Wood chips fall on a flat steel apron that rides up and down under a machine's table. They should slide off its front and left, not travel right along an arm that passes over the motor. A barrier is needed across the apron.

- The apron is 4 mm sheet with a lip folded up along its back. From the front edge to the inside of the lip is 189 mm.
- The lip stands 24 mm above the apron's upper face, and the bend's inner radius is 4 mm.
- At the top of the travel, the table's ribs come within 31 mm of that face.
- The barrier is fixed for good, before the apron is plated.
- Load: chips and a hand brush.
- 1,200 a year.

Nothing but chips and a brush pushes on this strip, so its size comes from the gap it closes. It is 189 mm long, from the apron's front edge to the lip. It is 24 mm high, level with the lip, so chips can't pass round a low end. That leaves 7 mm below the table's ribs at the top of the travel.

S235 in the apron's own thickness of 4 mm welds to it evenly, and both are zinc plated together. The flat shape is cut by laser, with no fold.

Two corners are changed. The lower rear one is cut off by 4 mm, so that it clears the radius of the lip's bend and the strip sits down on the apron. The upper front one has a 10 mm radius, because a hand with a brush passes there.

The model, in FreeCAD:

```python
"""Chip dam. It stands across the apron, so that chips leave to the front and the left, and none travel along the arm.

The origin is on the apron's upper face, 80 mm behind its front edge. x looks to the back, y up, and z to the right, through the thickness.
"""

import math

import FreeCAD as App
import Part
from FreeCAD import Vector

APRON_T = 4
APRON_Y = (-80, 113)
APRON_LIP = 28

front, back, high, t = APRON_Y[0], APRON_Y[1] - APRON_T, APRON_LIP - APRON_T, APRON_T
r = 10
d = r * (1 - math.sqrt(0.5))

outline = Part.makePolygon([
    Vector(front, high - r, 0),
    Vector(front, 0, 0),
    Vector(back - t, 0, 0),
    Vector(back, t, 0),
    Vector(back, high, 0),
    Vector(front + r, high, 0),
])
corner = Part.Arc(
    Vector(front + r, high, 0),
    Vector(front + d, high - d, 0),
    Vector(front, high - r, 0),
).toShape()
dam = Part.Face(Part.Wire(outline.Edges + [corner])).extrude(Vector(0, 0, t))

result = dam
Part.show(result)
```
